This is the on/off key in the domed top of a massage robot that shakes at about 50 Hz, so it mustn't rattle. From the floor under the body's centre (x along, y across, z up, mm), it works a switch at (9, 22.5) whose plunger tops out at z 63.2, needs 1.6 N and moves 0.25 mm. The key shows through a clear surround with an oblong opening, 11.7 mm along x and 6.9 mm wide at its underside, z 65, narrowing upward by half a degree a side. The dome is about 74 mm up there and falls outward at some 20 degrees; the key should stand slightly proud to be found by touch. Two 1.7 mm screws come up from below into the dome at (2.7, 28.9) and (17.4, 17.3), holding the surround, and the key may share them. 20,000 a year.

A loose key would buzz, so this one hangs on two thin arms that are part of it. Each curls round one end of the key to a ring under a surround screw. The arms are 1.1 mm wide and 0.7 mm high, like the flange they spring from, and they keep the key centred. At 1.1 mm in height they would be too stiff to leave the feel to the switch: in ABS (2300 MPa) the two would take about 3.4 N/mm, so 0.85 N at 0.25 mm, on top of the switch's 1.6 N. At 0.7 mm they take about 0.25 N.

The key is 11.2 x 6.4 mm at its shoulder and tapers with the opening, leaving 0.25 mm all round. Its top follows the dome 0.7 mm proud, with rounded edges. A solid block would sink, so it is hollow, with walls near 1.1 mm and a roof of about 1.4 mm.

A cross rib inside ends in a small pad that rests on the plunger at z 63.2, so there is no lost travel. The rib is 0.8 mm thick where it meets the 1.4 mm roof, which is under 60% of it; at 1.3 mm, over 90%, it would leave a sink line across the key's top. The pad has the 0.6 mm that the rib's draft leaves at its foot, as a thicker one would catch in the core. The flange stands 0.3 mm below the surround. ABS, injection moulded and parted through flange and arms, gives the key and its springs in one shot without slides.

The part in build123d (millimetres):

```python
"""Power key."""

import functools
import math
from build123d import *

BELLY, CROWN = 14.8, 78.3
WAIST = [(64, 0, 41, 35, 0, 0), (62.9, 9.5, 41, 34.9, 6.5, 0), (59.5, 18.5, 41, 34.6, 12.5, 0), (54, 26.5, 42, 34, 18, 0.1), (46.5, 33, 45.5, 32.5, 23, 0.45),
         (36, 36.6, 51, 28, 25.8, 0.9), (24.5, 38.2, 55.1, 20, 26.8, 1), (12.3, 39.2, 57.5, 10, 27, 1), (0, 39.5, 58.3, 0, 27, 1)]
NOSE = [(0, 0), (0.16, 0.008), (0.33, 0.045), (0.49, 0.115), (0.63, 0.21), (0.75, 0.325), (0.86, 0.47), (0.94, 0.63), (0.987, 0.81)]
FLANK = [(0, 0), (0.16, 0.003), (0.32, 0.02), (0.44, 0.06), (0.52, 0.125), (0.6, 0.235), (0.72, 0.395), (0.86, 0.6), (0.96, 0.81)]
DOME = [0, 14, 27, 39, 50, 60, 69, 77, 84]  # degrees round the dome's ellipse
RINGS = 36
LAP = 0.95
SEAM = 0.1
DRAFT = 0.6
SMALL_CLEAR = 2.0


def polar(r, degrees, centre=(0, 0)):
    return centre[0] + r * math.cos(math.radians(degrees)), centre[1] + r * math.sin(math.radians(degrees))


def bearing_of(a, b):
    return math.degrees(math.atan2(b[1] - a[1], b[0] - a[0]))


KEY = (9, 22.5)
KEY_L = 11
KEY_W = 6.2
KEY_PROUD = 0.7
KEY_EYES = [(2.7, 28.9), (17.4, 17.3)]
KEY_FLANGE = 2.3
KEY_Z = 63.6
LENS_Z = 65
KEY_ARM_W, KEY_ARM_H, KEY_RING_D = 1.1, 0.7, 4.2
BOARD_Z = 57.0
BOARD_T = 1.2
BOARD_TOP = BOARD_Z + BOARD_T
SWITCH_H = 5.0
KEY_PLAY = 0.3
UP = (Align.CENTER, Align.CENTER, Align.MIN)


def boss(at, d, root, tip, draft=1.0, mode=Mode.ADD):
    """A round boss or hole along z, d across at its tip and wider by the draft toward its root."""
    wide = d / 2 + abs(tip - root) * math.tan(math.radians(draft))
    with Locations((*at, min(root, tip))):
        if draft:
            Cone(*((wide, d / 2) if tip > root else (d / 2, wide)), abs(tip - root), align=UP, mode=mode)
        else:
            Cylinder(d / 2, abs(tip - root), align=UP, mode=mode)


def hole(at, d, mouth, end, lead=0.0):
    """A cored hole along z, with a lead-in at its mouth."""
    way = math.copysign(1, end - mouth)
    boss(at, d, mouth, end, 0, Mode.SUBTRACT)
    if lead:
        boss(at, d - 0.2, mouth, mouth + way * (lead + 0.1), 45, Mode.SUBTRACT)


def block(x, y, z, mode=Mode.ADD):
    """A box between the given limits."""
    with Locations((sum(x) / 2, sum(y) / 2, sum(z) / 2)):
        Box(abs(x[1] - x[0]), abs(y[1] - y[0]), abs(z[1] - z[0]), mode=mode)


def drafted(outline, root, tip, draft=DRAFT, mode=Mode.ADD, radius=0.0):
    """Extrudes an outline from the level root to the level tip, narrowing by the draft; the radius rounds the tip's edges."""
    with BuildPart() as upright:
        extrude(outline, amount=abs(tip - root), taper=draft)
        if radius:
            fillet(upright.faces().sort_by(Axis.Z)[-1].edges(), radius)
    solid = upright.part if tip > root else upright.part.mirror(Plane.XY)
    add(solid.translate((0, 0, root)), mode=mode)


def oblong(x, y, radius=0.0):
    with BuildSketch() as outline:
        with Locations((sum(x) / 2, sum(y) / 2)):
            Rectangle(abs(x[1] - x[0]), abs(y[1] - y[0]))
        if radius:
            fillet(outline.vertices(), radius)
    return outline.sketch


def stadium(at, length, width):
    with BuildSketch() as outline:
        with Locations(at):
            SlotOverall(length, width)
    return outline.sketch


@functools.cache
def meridian(x, y, z, edge_x, edge_y, flank):
    """Evenly spaced points from the belly's edge over the widest line to the crown."""
    shares = [(a + (c - a) * flank, b + (d - b) * flank) for (a, b), (c, d) in zip(NOSE, FLANK)]
    points = [Vector(edge_x + (x - edge_x) * u, edge_y + (y - edge_y) * u, BELLY + (z - BELLY) * v) for u, v in shares]
    points += [Vector(x * c, y * c, z + (CROWN - z) * s) for c, s in (polar(1, t) for t in DOME)]
    points[-1] = Vector(points[-1].X, points[-1].Y, CROWN - 0.16)
    curve = Edge.make_spline(points, tangents=[Vector(x - edge_x, y - edge_y, 0).normalized(), Vector(-x, -y, 3).normalized()], scale=False)
    return [curve @ (k / RINGS) for k in range(RINGS + 1)]


@functools.cache
def skin(depth=0.0):
    """The body as one solid, `depth` inside its outer face: a loft through rings of four like quarters."""
    grid = [meridian(*row) for row in WAIST]
    grid = [[Vector(p.X, -p.Y, p.Z) for p in grid[1]], *grid, [Vector(-p.X, p.Y, p.Z) for p in grid[-2]]]
    rings = []
    for j in range(RINGS + 1):
        quarter = []
        for before, line, after in zip(grid, grid[1:], grid[2:]):
            normal = (after[j] - before[j]).cross(line[j + 1] - line[j - 1]).normalized() if 0 < j < RINGS else Vector(0, 0, 1 if j else -1)
            quarter.append(line[j] - normal * depth)
        edges = []
        for sx, sy, way in ((1, 1, 1), (-1, 1, -1), (-1, -1, 1), (1, -1, -1)):
            ends = [Vector(0, way * sy * quarter[1].Y, 0), Vector(-way * sx * quarter[-2].X, 0, 0)]
            edges.append(Edge.make_spline([(sx * p.X, sy * p.Y, p.Z) for p in quarter][::way], ends[::way], parameters=list(range(len(quarter))), scale=False))
        rings.append(Wire(edges))
    return Solid.make_loft(rings)


def key_places():
    return [((s * KEY[0], KEY[1]), [(s * x, y) for x, y in KEY_EYES]) for s in (1, -1)]


def sector(inner, outer, start, end):
    """A piece of a ring, between two angles."""
    with BuildSketch() as outline:
        with BuildLine():
            for r in (inner, outer):
                ThreePointArc(*[polar(r, a) for a in (start, (start + end) / 2, end)])
            for a in (start, end):
                Line(polar(inner, a), polar(outer, a))
        make_face()
    return outline.sketch


def key_arms(s):
    """A flange on each long side, and from each a thin arm that curls round the key's end to a ring."""
    (at, eyes), reach, outer = key_places()[s < 0], (KEY_L - KEY_W) / 2, KEY_W / 2 + KEY_FLANGE
    with BuildSketch() as arms:
        add(oblong((at[0] - reach, at[0] + reach), (at[1] - outer, at[1] + outer)))
        for eye in eyes:
            end = (at[0] + math.copysign(reach, eye[0] - at[0]), at[1])
            start, stop = math.copysign(90, at[1] - eye[1]), bearing_of(end, eye)
            with Locations(end):
                add(sector(outer - KEY_ARM_W, outer, *((start % 360, stop % 360) if eye[0] < at[0] else (start, stop))))
            root = polar(outer - KEY_ARM_W / 2, stop, end)
            with Locations(Pos((root[0] + eye[0]) / 2, (root[1] + eye[1]) / 2) * Rot(Z=stop)):
                SlotCenterToCenter(math.dist(root, eye), KEY_ARM_W + 0.1)
    return arms.sketch


s = 1

(at, eyes), shoulder = key_places()[s < 0], LENS_Z - KEY_PLAY
with BuildPart() as room:
    drafted(stadium(at, KEY_L - 2, KEY_W - 2), KEY_Z, CROWN, 0.5)
    add(skin(LAP + SEAM - KEY_PROUD / 2), mode=Mode.INTERSECT)
    drafted(oblong((at[0] - 0.45, at[0] + 0.45), (at[1] - KEY_W, at[1] + KEY_W)), CROWN, KEY_Z, 0.55, Mode.SUBTRACT)  # the rib: 0.8 under the roof, against a sink line
with BuildPart() as key:
    drafted(stadium(at, KEY_L + 0.2, KEY_W + 0.2), shoulder, CROWN, 0.5)
    add(skin(-KEY_PROUD), mode=Mode.INTERSECT)
    fillet(key.faces().sort_by(Axis.Z)[-1].edges(), KEY_PROUD - 0.1)
    drafted(stadium(at, KEY_L + 0.2, KEY_W + 0.2), KEY_Z, shoulder, 0)
    drafted(key_arms(s), shoulder - KEY_ARM_H, shoulder, 0)
    for eye in eyes:
        boss(eye, KEY_RING_D, KEY_Z, LENS_Z, 0)
        hole(eye, SMALL_CLEAR, KEY_Z, LENS_Z)
    add(room.part, mode=Mode.SUBTRACT)
    block((at[0] - 0.3, at[0] + 0.3), (at[1] - 1.4, at[1] + 1.4), (BOARD_TOP + SWITCH_H, KEY_Z))  # the pad, no thicker than the rib's foot

result = key.part
```
